A glass storage jar is sealed by a ring between its rim and a clamped glass lid. The ring stays on the lid when the jar is open. Heights are from the rim's crown, radii from the jar's axis.

- Rim: rounded crown at radius 42.5 mm, falling 2 mm by radius 48.5 mm.
- Lid, shut: flat seat 2.6 mm above the crown. Two ribs reach down to 1.6 mm, with facing edges at radii 38.5 and 46.5 mm. Flange 97 mm across.
- Lid's spigot: 72 mm across, with a 74.6 mm bulge that starts 3 mm below the ribs.
- Clamping force 90 to 290 N; rim and lid together up to 0.4 mm out of flat.
- Must seal all round, and come off by hand for washing.
- Food contact, vinegar and brine; -20 to 100 °C.
- Interchangeable with spare rings of 70 x 97 x 3 mm.
- 300,000 a year.

The seat is wavy by as much as a plain squeeze would give, so the ring has to bend as well as compress. I use food-grade silicone of 30 Shore A. The crown pushes it 1 mm up between the ribs, then squeezes it from 3 to 2.6 mm, or 13%. A harder compound would bend less under the same force.

The section is a plain flat rectangle. The 70 mm hole stretches 2.9% on the spigot, which holds the ring there, and 6.5% over the bulge, which a hand can manage. The outside is moulded to the flange's 97 mm. Stretched on the spigot, it grows to about 98.6 mm and stands 0.8 mm beyond the flange all round, still clear of the clamp's wires.

It is compression moulded and post-cured, with the parting line at the edge, away from the band that seals. Cutting rings from sheet would waste at least 62% of each 97 mm square, which counts at 300,000 a year.

The model, in CadQuery:

```python
"""Gasket, drawn free, as moulded. z = 0 is its underside, not the rim's crown."""

import cadquery as cq

GASKET_OD, GASKET_T = 97, 3
GASKET_ID = 70

result = (
    cq.Workplane("XY")
    .circle(GASKET_OD / 2)
    .circle(GASKET_ID / 2)
    .extrude(GASKET_T)
)
```
